This nut clamps the wave generator of a strain-wave reducer on its motor shaft. It also holds a seal that keeps grease out of the hollow shaft.

From the wave generator's front face, z = 0, the shaft stands 6 mm forward, with an M32 x 1 thread on the first 4.2 mm from its end. A tube 25 mm in diameter passes through the shaft and turns slowly. The lip seal that runs on it is 35 mm outside and 4 mm wide, and must sit in front of the shaft's end.

Screw heads in the reducer limit the length to 13 mm in front of z = 0. The clamping force is 3 to 8 kN, against a thrust of 0.5 kN. The shaft turns at up to 2700 rpm in grease, and the nut must not work loose. It is tightened with an open spanner. Three go in each robot: 600 a year.

Thread and seal seat must be concentric, so both are turned in one piece of tempered 42CrMo4 bar.

The nut is 11 mm long. The first 6.5 mm is threaded M32 x 1. In front of it a 35 mm bore, 4.5 mm deep, takes the pressed-in seal just clear of the shaft's end. The fine pitch gives about four turns on the shaft's short thread, and thread locker secures them.

The outside is 44 mm, which gives a broad ring against the wave generator: 8 kN on about 600 mm² is 13 MPa.

Two flats, 41 mm apart, take the spanner. They stop 4 mm before the clamping face, so that face stays a full ring and presses evenly. Beside the seal the flats leave a wall of 3 mm.

The part in build123d (millimetres):

```python
"""Large wave generator nut."""

import math
from typing import NamedTuple
from build123d import *

SEAM = 1  # gap between two links, closed by a slide ring
EDGE = 0.5
TAP_DRILL = {2.5: 2.05, 3: 2.5, 4: 3.3, 5: 4.2, 6: 5, 8: 6.8, 10: 8.5, 12: 10.2, 16: 14}


class Bolts(NamedTuple):
    """A ring of screws or dowels: diameter, length, count, circle diameter and the angle of the first."""
    d: float
    length: float
    count: int
    circle: float = 0
    start: float = 0

    @property
    def angles(self):
        return [self.start + 360 * k / self.count for k in range(self.count)]


class Module(NamedTuple):
    """One size of joint drive. z runs from the joint's seam into the housing: sensor, bearing, reducer, motor, brake, encoders, board."""
    size: int  # of the strain-wave set
    rim_d: float  # torque sensor: the rim that the next link slides over
    rim_w: float
    sleeve_d: float  # the next link's sleeve, outside
    windows: tuple  # between the sensor's spokes: inner and outer diameter, spoke width, count
    recess: tuple  # for the hub screws: diameter, depth
    neck_d: float  # seal land
    seal: tuple  # output seal: outer diameter, width
    retainer: tuple  # diameter, thickness, spigot
    bearing: tuple  # crossed rollers: bore, outer diameter, width
    pilot: float  # the sensor reaches so far into the bearing
    shoulder: float  # of the output hub
    case: tuple  # front diameter, where it ends, rear diameter
    spline: tuple  # outer diameter, width, pitch diameter
    cup: tuple  # length, boss diameter, boss thickness, bore
    plate: float  # bearing plate's flange
    shell: tuple  # motor shell: diameter, flange
    motor: tuple  # stator diameter, stack, stator bore, rotor bore, end winding, slots
    journal: float
    ball_bearing: tuple  # name, outer diameter
    tube: tuple  # output tube: diameter, wall, and the rotor's bore round it
    tube_seal: tuple  # between the two, in front: outer diameter, width
    tube_bearing: tuple  # and behind: name, outer diameter, width
    nut: tuple  # of the wave generator: diameter, across its flats
    brake: tuple  # diameter, length
    rings: tuple  # outer diameters of the motor's and the output's encoder ring
    board: tuple  # diameter, centre hole
    link_bolts: Bolts
    hub_bolts: Bolts
    retainer_bolts: Bolts
    case_bolts: Bolts  # with a circle: through a flange; without: radial
    cup_bolts: Bolts
    spline_bolts: Bolts
    brake_bolts: Bolts
    board_bolts: Bolts
    link_pin: Bolts  # dowels: sensor to link, sensor to hub, case to housing, flexspline to hub
    hub_pin: Bolts
    case_pins: Bolts  # without a circle: parallel keys
    cup_pins: Bolts  # hardened; without help from the screws they bear the drive's peak and its brake's torque

    z_retainer = property(lambda m: m.rim_w + SEAM)
    z_case = property(lambda m: m.z_retainer + m.retainer[1])
    z_bearing = property(lambda m: m.z_case + m.retainer[2])
    z_shoulder = property(lambda m: m.z_bearing + m.bearing[2])
    z_cup = property(lambda m: m.z_shoulder + m.shoulder)
    z_plate = property(lambda m: m.z_cup + m.cup[0])
    z_spline = property(lambda m: m.z_plate - m.spline[1])
    z_shell = property(lambda m: m.z_plate + m.plate)
    z_stack = property(lambda m: m.z_plate + STACK_GAP)
    z_wall = property(lambda m: m.z_stack + m.motor[1] + m.motor[4] + WINDING_GAP)
    z_brake = property(lambda m: m.z_wall + REAR_WALL)
    z_rings = property(lambda m: m.z_brake + m.brake[1])
    z_hub = property(lambda m: m.z_rings + RING_H / 2 - m.tube_bearing[2] - HUB_GRIP)
    z_board = property(lambda m: m.z_rings + READER_H)
    spoke_fillet = property(lambda m: SPOKE_FILLET if m is M45 else 0)
    large = property(lambda m: m.size > 30)
    grade = property(lambda m: "Large" if m.large else "Small")


STACK_GAP, WINDING_GAP, REAR_WALL = 15, 1.5, 8  # bearing plate to stack, end winding to wall, rear wall
RING_H = 7
READER_H = 13
END_STEP = 1.5
NUT_THREAD = 6.5
NUT_LAND = 4
HUB_GRIP = 5
SPOKE_FILLET = 2  # between the largest sensor's spokes and its seal land, for at J1 they carry the whole arm's tilting moment
M45 = Module(45, 168, 18, 184, (112, 136, 3, 8), (98, 10), 110, (130, 7), (172, 5, 2), (100, 150, 20), 3, 6, (168, 52, 160), (155, 19, 114.3), (50, 72, 8, 32),
             6, (123, 7), (115, 30, 87, 72, 6.5, 24), 35, ("6807", 47), (25, 2, 28), (35, 4), ("6805", 37, 7), (44, 41), (90, 15), (58, 42), (100, 24),
             Bolts(6, 16, 16, 0, 11.25), Bolts(8, 35, 12, 78, 15), Bolts(5, 16, 16, 159), Bolts(6, 20, 16, 184, 11.25),
             Bolts(10, 20, 8, 56, 22.5), Bolts(8, 45, 12, 140, 15), Bolts(4, 16, 4, 78), Bolts(3, 20, 4, 70, 45),
             Bolts(5, 8, 1, 152, 11.25), Bolts(6, 16, 1, 78, 90), Bolts(6, 16, 1, 184, 270), Bolts(8, 16, 2, 58))


def broken(points, edge=EDGE):
    """A turned outline (radius, z) with its square outside corners chamfered; a third number is that corner's own chamfer."""
    n = len(points)
    way = math.copysign(1, sum(points[k - 1][0] * points[k][1] - points[k][0] * points[k - 1][1] for k in range(n)))
    outline = []
    for k, p in enumerate(points):
        here = Vector(*p[:2])
        a, b = Vector(*points[k - 1][:2]) - here, Vector(*points[(k + 1) % n][:2]) - here
        size = p[2] if len(p) > 2 else min(edge, a.length / 3, b.length / 3)
        if p[0] > 0 and size > 0.1 and way * b.cross(a).Z > 0 and abs(a.dot(b)) < 1e-6:
            outline += [tuple(here + v.normalized() * size)[:2] for v in (a, b)]
        else:
            outline.append(tuple(p[:2]))
    return outline


def revolved(outline, angle=360):
    with BuildPart() as solid:
        with BuildSketch(Plane.XZ):
            Polygon(*[p[:2] for p in outline], align=None)
        revolve(axis=Axis.Z, revolution_arc=angle)
    return solid.part


def tap_drill(hole):
    return round(hole.d - hole.pitch + 0.01, 1) if hole.pitch else TAP_DRILL[hole.d]


def drills(drillings):
    """What the drills, taps and counterbores take away. Threads are plain, at their major diameter."""
    solids = []
    for h in drillings:
        r, over = h.d / 2, 0.3 if h.through else 0
        core = tap_drill(h) / 2 if h.thread and not h.through else r
        if h.counterbore:
            mouth = [(h.counterbore[0] / 2, over), (h.counterbore[0] / 2, -h.counterbore[1]), (r, -h.counterbore[1])]
        elif h.countersink:
            mouth = [(h.countersink / 2 + over, over), (r, r - h.countersink / 2)]
        else:
            mouth = [(r, over)]
        tip = 0 if h.through else core / math.tan(math.radians(h.point / 2))
        end = [(r, -h.thread), (core, -h.thread)] if core < r else []
        tool = revolved([(0, mouth[0][1]), *mouth, *end, (core, -h.depth - over), (0, -h.depth - over - tip)])
        solids += [place * tool for place in h.places]
    return solids


def turned(outline, holes=()):
    with BuildPart() as piece:
        add(revolved(outline))
        if holes:
            add(drills(holes), mode=Mode.SUBTRACT)
    return piece.part


def rotor_end(m):
    """The diameter of both: of the thread in front, and of the encoder hub's bore behind."""
    return m.journal - 2 * END_STEP


def wave_nut(m):
    """z from the wave generator, which it clamps on the rotor's shoulder with 3 to 8 kN against a thrust of 0.5 kN at most. It goes on with
    thread locker, and its front end holds the seal on the output tube."""
    (seal_d, width), bore, r = m.tube_seal, rotor_end(m) / 2, m.nut[0] / 2
    front = -NUT_THREAD - width - EDGE
    return broken([(seal_d / 2, front), (r, front), (r, 0), (bore, 0), (bore, -NUT_THREAD), (seal_d / 2, -NUT_THREAD)]), []


m = M45

d, across = m.nut
with BuildPart() as nut:
    add(turned(*wave_nut(m)))
    with PolarLocations(across / 2, 2), Locations((0, 0, -NUT_LAND)):  # flats for a spanner
        Box(d, d, d, align=(Align.MIN, Align.CENTER, Align.MAX), mode=Mode.SUBTRACT)

result = nut.part
```
